- Outer half of a toy robot's leg, which swings over its shoe by ±10°.
- Coordinates: x outward from the robot's middle, y back from the hip-ankle line, z up from the floor. The inner half meets it at x 30.5.
- Ankle axis: along x at y 0, z 11. The shoe's boss has its outer face at x 58.3 and a 5.12 mm seat reaching in to x 53.2.
- The shoe's instep is 24.5 mm high from y -20 to 36.
- Inner half: four screw sockets, 5.1 mm wide and 1 mm deep, at (y, z) = (-20.5, 26), (-3, 47), (12.5, 35) and (10.6, 73.2). Tapping screws, 2.3 x 8 mm, come through them and reach x 36.1.
- Hip hardware on the axis at z 84 reaches x 39.6; two motor leads pass down inside.
- Load: 10 N on the foot, taken by one ankle side at worst.
- 200,000 a year; falls from 850 mm.

The outer side is what a buyer sees, so no screw may break it. Four blind bosses, 5 mm across, rise inside the shell and enter the inner half's sockets by 1 mm; the screws come from that side.

The ankle needs no separate pin. A 5 mm peg moulded on the shell points inward and lies 4.7 mm deep in the shoe's seat. Its shoulder stays 0.25 mm off the boss, so the joint can't bind. If this peg takes the whole 10 N, the load acts 2.6 mm from its root: 26 N·mm over the cored peg's 11.5 mm³ is 2.3 MPa.

The lower edge is a V. It comes down to about z 6 at the ankle and rises to the front and back, which lets the shin rock over the instep.

Injection-moulded ABS, with walls mostly 1.5 mm thick, gives shell, peg and bosses in one piece. Thick spots would leave sink marks on the side that the buyer sees, so the raised plates are hollow and leave 1.5 mm inside their rims: solid, the shin blade would make the wall 2.9 mm thick, the knee cap over 3 mm and the toe plate 2.4 mm. The ankle peg, which stands behind the blade, has a 2.5 mm core from its tip to 1.5 mm short of the outer face. The pilot holes too run down to the wall; an 18 mm hole would leave the last 3 mm of the boss at (12.5, 35) solid. The peg's shoulder stays thicker, 2.6 mm from core to edge, since it takes the shoe's knocks in a fall, and so does the raised middle of the knee disc, at 2.3 mm. A fine texture, eroded into the mould at the blade and the disc, hides the faint sink that they may leave. The knee disc, thigh panel and shin blade are styling.

The model, in CadQuery:

```python
"""Left leg outer."""

import math
import cadquery as cq

WALL = 1.5
DRAFT = 1.5
SHUT_DRAFT = 3  # where steel shuts on steel
PILOT_D = 1.9
BOSS_D = 5
SPIGOT = 1
HIP_Z = 84
AXLE_Z = 11  # height of the ankle axis
LEG_X = 30.5
LEG = [(3, -32, 30, 23, 31.7, 0.73), (14, -32, 30, 22.8, 30, 0.73), (19, -31, 29.5, 22.5, 28.8, 0.73), (24, -27.5, 28.5, 22, 27.3, 0.73),
       (30, -24, 27, 21.3, 24.8, 0.74), (38, -20, 23.5, 19.5, 20.5, 0.74), (46, -18, 19, 17.5, 16, 0.74),
       (54, -15.5, 15.5, 13.5, 12.3, 0.76), (58, -14.5, 14.5, 11, 10.9, 0.8), (63, -14.5, 14.5, 11, 10.9, 0.8),
       (68, -15, 15, 11.7, 11.6, 0.84), (76, -15.7, 15.7, 11.8, 12.4, 0.84), (84, -16, 16, 11.8, 12.8, 0.84),
       (89, -15, 15, 11.7, 11, 0.84), (93, -12, 12, 9.5, 7.5, 0.8), (95.5, -8, 8, 5.5, 4.5, 0.7), (96.4, -4.5, 4.5, 2.8, 2.6, 0.66)]
HEM = [(-42, -2), (42, -2), (42, 30.5), (19, 30.5), (5, 6.3), (-6, 6.3), (-21, 13.8), (-31, 19.8), (-42, 24)]
KNEE_Z, KNEE_D, KNEE_OUTER, KNEE_GROOVE_PITCH = 60, 13.5, 14, 2.2  # the disc is finely textured in the mould
KNEE_CAP = [(0, 47.5), (7, 47.8), (9.3, 49.5), (6, 64.7), (0, 65)]
KNEE_PLATE = [(0, 37.3), (4, 37.5), (5.5, 47), (3.8, 54.1), (0, 54.3)]
TOE_PLATE = [(0, 12), (12, 12.4), (9.5, 28.5), (8, 30.4), (0, 30.7)]
SHIN_BLADE = [(-3, 8.5), (3, 8.5), (9, 25), (5, 49), (-3, 49), (-8, 25)]  # finely textured in the mould
TOE_H, BLADE_H, KNEE_CAP_H, KNEE_PLATE_H = 0.9, 1.4, 1.8, 2.6  # how far they stand out from the skin
CALF = [(-26, 46), (-19.5, 40), (-14, 34), (-5, 30.5), (5, 30), (15, 33), (30, 42), (30, 52.5), (-26, 52.5)]  # this armour laps over the boot
CALF_H = 0.7
BOOT_LINE = [(-32, 27), (-22, 21.5), (-8, 19), (16, 19)]
THIGH_LINE_Z, THIGH_PANEL_Z, THIGH_PANEL_X = 73.5, 76.5, 2.8
LEG_SCREWS = [(-20.5, 26), (-3, 47), (12.5, 35), (10.6, 73.2)]  # y and z; the heads lie in the inner half
ANKLE_D = 5
ANKLE_CORE_D = 2.5  # keeps the peg from sinking the blade's face
ANKLE_OUTER = 53.6
ANKLE_FACES = (10, 58.3)
ANKLE_FLOAT = 0.25


def tan(degrees):
    return math.tan(math.radians(degrees))


def both_sides(points):
    """An outline from its +a half."""
    return [*points, *((-a, b) for a, b in points[::-1] if a)]


def oblong(a0, a1, b0, b1):
    return [(a0, b0), (a1, b0), (a1, b1), (a0, b1)]


def through(rows):
    """The sizes at any b, on curves that pass through the rows and never overshoot them."""
    marks = [row[0] for row in rows]
    rates = [[(v - u) / (q[0] - p[0]) for u, v in zip(p[1:], q[1:])] for p, q in zip(rows, rows[1:])]
    slopes = [rates[0], *([2 * u * v / (u + v) if u * v > 0 else 0 for u, v in zip(p, q)] for p, q in zip(rates, rates[1:])), rates[-1]]

    def sizes(b):
        k = min(max(sum(mark <= b for mark in marks) - 1, 0), len(rows) - 2)
        h = marks[k + 1] - marks[k]
        t = (b - marks[k]) / h
        return [(1 + 2 * t) * (1 - t) ** 2 * u + t * (1 - t) ** 2 * h * p + t * t * (3 - 2 * t) * v + t * t * (t - 1) * h * q
                for u, v, p, q in zip(rows[k][1:], rows[k + 1][1:], slopes[k], slopes[k + 1])]

    return sizes


def inset(rows, wall):
    """Rows at even steps along the outline, moved inward by wall (outward if it is negative)."""
    sizes, first, last = through(rows), rows[0][0], rows[-1][0]
    pick = min if wall > 0 else max

    def row(b):
        ring = [(sizes(b + wall * math.sin(t)), wall * math.cos(t)) for t in (k * math.pi / 40 for k in range(-20, 21))
                if first - 1e-6 <= b + wall * math.sin(t) <= last + 1e-6]
        return (b, -pick(-s[0] - w for s, w in ring), pick(s[1] - w for s, w in ring), max(pick(s[2] - w for s, w in ring), 0.6),
                sizes(min(max(b, first), last))[3])

    fine = [row(first + wall + (last - first - 2 * wall) * k / 200) for k in range(201)]
    run = [0]
    for p, q in zip(fine, fine[1:]):
        run.append(run[-1] + math.hypot(q[0] - p[0], max(abs(v - u) for u, v in zip(p[1:4], q[1:4]))))
    count = min(max(round(run[-1] / 4.5), 3 * len(rows) // 2), 26)
    even = through([(s, r[0]) for s, r in zip(run, fine)])
    return [row(even(run[-1] * k / (count - 1))[0]) for k in range(count)]


class Half:
    """One side of a parting plane: a and b run in the plane, and the height d along the mould's pull."""

    def __init__(self, plane):
        self.plane = plane

    def at(self, a, b, d=0.0):
        return self.plane.toWorldCoords((a, b, d))

    def skin(self, rows, wall=0.0):
        """A smooth, drafted body through the rows; with wall, the room inside it. It starts a little under the parting."""
        under = 1 + max(row[3] for row in rows) / 50 + wall / 5
        rows, wires = inset(rows, wall), []
        for k, (b, a0, a1, high, full) in enumerate(rows):
            before, after = rows[max(k - 1, 0)], rows[min(k + 1, len(rows) - 1)]
            lean = tan(DRAFT) * min(math.hypot(1, max(abs(after[i] - before[i]) for i in (1, 2)) / (after[0] - before[0])), 3)
            tilt = tan(DRAFT) * (1 - 2 * (b - rows[0][0]) / (rows[-1][0] - rows[0][0]))
            mid, half = (a0 + a1) / 2, (a1 - a0) / 2
            knee = full * (high + under) - under
            poles = [(half + lean * under, -under), (half - lean * knee, knee), (full * (half - lean * high), high), (0, high)]
            right, left = ([self.at(mid + s * a, b + tilt * d, d) for a, d in poles] for s in (1, -1))
            wires.append(cq.Wire.assembleEdges([cq.Edge.makeBezier(right), cq.Edge.makeBezier(left[::-1]), cq.Edge.makeLine(left[0], right[0])]))
        return cq.Workplane(obj=cq.Solid.makeLoft(wires))

    def wire(self, outline, d, grow=0.0, r=0.0):
        """The outline at height d, grown all round, with corners of radius r."""
        points = [cq.Vector(a, b, 0) for a, b in outline]
        if sum(p.cross(q).z for p, q in zip(points, points[1:] + points[:1])) < 0:
            points.reverse()
        corners = []
        for before, p, after in zip(points[-1:] + points, points, points[1:] + points[:1]):
            u, v = (p - before).normalized(), (after - p).normalized()
            bend = math.atan2(u.cross(v).z, u.dot(v))
            out = cq.Vector(u.y + v.y, -u.x - v.x, 0).normalized()
            tip, slope = p + out * (grow / math.cos(bend / 2)), abs(math.tan(bend / 2))
            if not r or abs(bend) < 0.05:
                corners.append([tip])
                continue
            way = math.copysign(1, bend)
            radius = max(min(r, 0.45 * min((p - before).Length, (after - p).Length) / slope) + way * grow, 0.2)
            corners.append([tip - u * (radius * slope), tip - out * (way * radius * (1 / math.cos(bend / 2) - 1)), tip + v * (radius * slope)])
        corners, edges = [[self.at(p.x, p.y, d) for p in corner] for corner in corners], []
        for corner, following in zip(corners, corners[1:] + corners[:1]):
            if len(corner) > 1:
                edges.append(cq.Edge.makeThreePointArc(*corner))
            edges.append(cq.Edge.makeLine(corner[-1], following[0]))
        return cq.Wire.assembleEdges(edges)

    def prism(self, outline, d0=-3, d1=40, grow=0.0, r=0.0, draft=DRAFT, true_at=0.0):
        """An outline drawn out along the pull. It narrows with the height, or widens if the draft is negative."""
        wires = [self.wire(outline, d, grow - (d - true_at) * tan(draft), r) for d in (d0, d1)]
        return cq.Workplane(obj=cq.Solid.makeLoft(wires, True))

    def pin(self, a, b, d0, d1, diameter, draft=0.0):
        """A round pin of this diameter at d0 that widens toward d1 by the draft."""
        base, way, length = self.at(a, b, d0), self.plane.zDir * math.copysign(1, d1 - d0), abs(d1 - d0)
        if not draft:
            return cq.Workplane(obj=cq.Solid.makeCylinder(diameter / 2, length, base, way))
        return cq.Workplane(obj=cq.Solid.makeCone(diameter / 2, diameter / 2 + length * tan(draft), length, base, way))

    def turned(self, profile, a, b):
        """A turned shape from (radius, height) points about the pull at a, b."""
        plane = cq.Plane(self.at(a, b), self.plane.yDir, self.plane.xDir)
        return cq.Workplane(plane).polyline(profile).close().revolve(360, (0, 0), (0, 1))

    def below(self):
        return cq.Workplane(self.plane).rect(600, 600).extrude(-60)

    def height(self, a, b, body):
        """How high the body reaches at a, b."""
        line = cq.Edge.makeLine(self.at(a, b, -5), self.at(a, b, 60))
        return max(self.plane.toLocalCoords(v.Center()).z for v in line.intersect(body).Vertices())


FRONT = Half(cq.Plane.named("XZ"))
OUTER = Half(cq.Plane.named("YZ", origin=(LEG_X, 0, 0)))


def pilots(half, places, shell, meet=-SPIGOT, diameter=PILOT_D + 0.02):
    """Pilot holes of the screw bosses, cored from the height meet down to the wall."""
    body, holes = shell.solids().val(), []
    for a, b in places:
        skin = min(half.height(a + da, b + db, body) for da, db in ((0.7, 0.6), (-0.7, 0.6), (0.7, -0.6), (-0.7, -0.6)))
        holes.append(half.pin(a, b, meet - 1, round(skin - WALL, 1), diameter, -0.5))
    return holes


def hem(half):
    """The V-shaped lower edge, which lets the shin rock over the shoe."""
    return half.prism(HEM, -2.5, 35, r=4, draft=SHUT_DRAFT, true_at=22)


def shin_plate(outline, grow=0.0):
    return FRONT.prism([(LEG_X + x, z) for x, z in both_sides(outline)], 8, 40, grow, draft=0)


def leg_room(half, rows):
    """The room inside the shell, around the screw bosses and the ankle peg."""
    room = half.skin(rows, WALL).union(
        half.skin(rows, WALL - CALF_H).intersect(half.prism(CALF, -2.9, 30, -WALL, r=12, true_at=15)))
    # the raised plates are hollow, so that they don't sink
    for plate, proud in ((TOE_PLATE, TOE_H), (KNEE_CAP, KNEE_CAP_H), (KNEE_PLATE, KNEE_PLATE_H)):
        room = room.union(half.skin(rows, WALL - proud).intersect(shin_plate(plate, -WALL)))
    room = room.union(half.skin(rows, WALL - BLADE_H).intersect(half.prism(SHIN_BLADE, 10, grow=-WALL, r=2, true_at=22)))
    room = room.union(half.pin(0, KNEE_Z, KNEE_OUTER - WALL - 0.8, 5, KNEE_D - 2 * WALL - 0.6, DRAFT))

    for a, b in LEG_SCREWS:
        room = room.cut(half.pin(a, b, -SPIGOT, 40, BOSS_D, 0.75))
    tip, face = ANKLE_OUTER - LEG_X, ANKLE_FACES[1] - LEG_X
    r, shoulder = ANKLE_D / 2, face + ANKLE_FLOAT
    ankle = [(0, tip), (r - 0.35, tip), (r - 0.04, tip + 0.3), (r, shoulder), (r + 1.3, shoulder), (r + 1.5, 40), (0, 40)]
    return room.cut(half.turned(ankle, 0, AXLE_Z))


def leg_shell(half):
    rows, knee = [(z, front, back, outer, full) for z, front, back, _, outer, full in LEG], KNEE_OUTER
    lines = [[*BOOT_LINE, *((y, z + 0.9) for y, z in BOOT_LINE[::-1])], oblong(-20, 20, THIGH_LINE_Z - 0.4, THIGH_LINE_Z + 0.4)]
    fields = [half.prism(line, -2.5, 30, draft=-0.75) for line in lines]
    fields.append(half.prism(oblong(-20, 20, THIGH_PANEL_Z, HIP_Z + 8), THIGH_PANEL_X, 20, draft=-DRAFT))

    shell, floor = half.skin(rows), half.skin(rows, 0.4)
    for field in fields:
        shell = shell.cut(field.cut(floor))
    shell = (
        shell
        .union(half.skin(rows, -CALF_H).intersect(half.prism(CALF, -2.7, 30, r=12, true_at=15)))
        .union(half.skin(rows, -TOE_H).intersect(shin_plate(TOE_PLATE)))
        .union(half.skin(rows, -BLADE_H).intersect(half.prism(SHIN_BLADE, 10, r=2, true_at=22)))
        .union(half.skin(rows, -KNEE_CAP_H).intersect(shin_plate(KNEE_CAP)))
        .union(half.skin(rows, -KNEE_PLATE_H).intersect(shin_plate(KNEE_PLATE)))
    )

    r = KNEE_D / 2
    disc = [(0, 4), (r + 0.3, 4), (r, knee - 2), (r - 1, knee - 0.8), (r - 2.4, knee - 0.8), (r - 2.8, knee), (0, knee)]
    shell = shell.union(half.turned(disc, 0, KNEE_Z))
    for k in (-1, 0, 1):
        z = KNEE_Z + k * KNEE_GROOVE_PITCH
        shell = shell.cut(half.prism(oblong(-r, r, z - 0.3, z + 0.3), knee - 0.4, knee + 0.5, draft=-10, true_at=knee - 0.4))

    return shell.cut(half.below()).cut(leg_room(half, rows)).cut(hem(half))


def make_left_leg_outer():
    shell = leg_shell(OUTER)
    holes = pilots(OUTER, LEG_SCREWS, shell)
    holes += pilots(OUTER, [(0, AXLE_Z)], shell, ANKLE_OUTER - LEG_X, ANKLE_CORE_D)  # the ankle peg's core
    for a, b in LEG_SCREWS:
        shell = shell.union(OUTER.pin(a, b, -SPIGOT, 0, BOSS_D))
    for hole in holes:
        shell = shell.cut(hole)
    return shell


result = make_left_leg_outer()
```
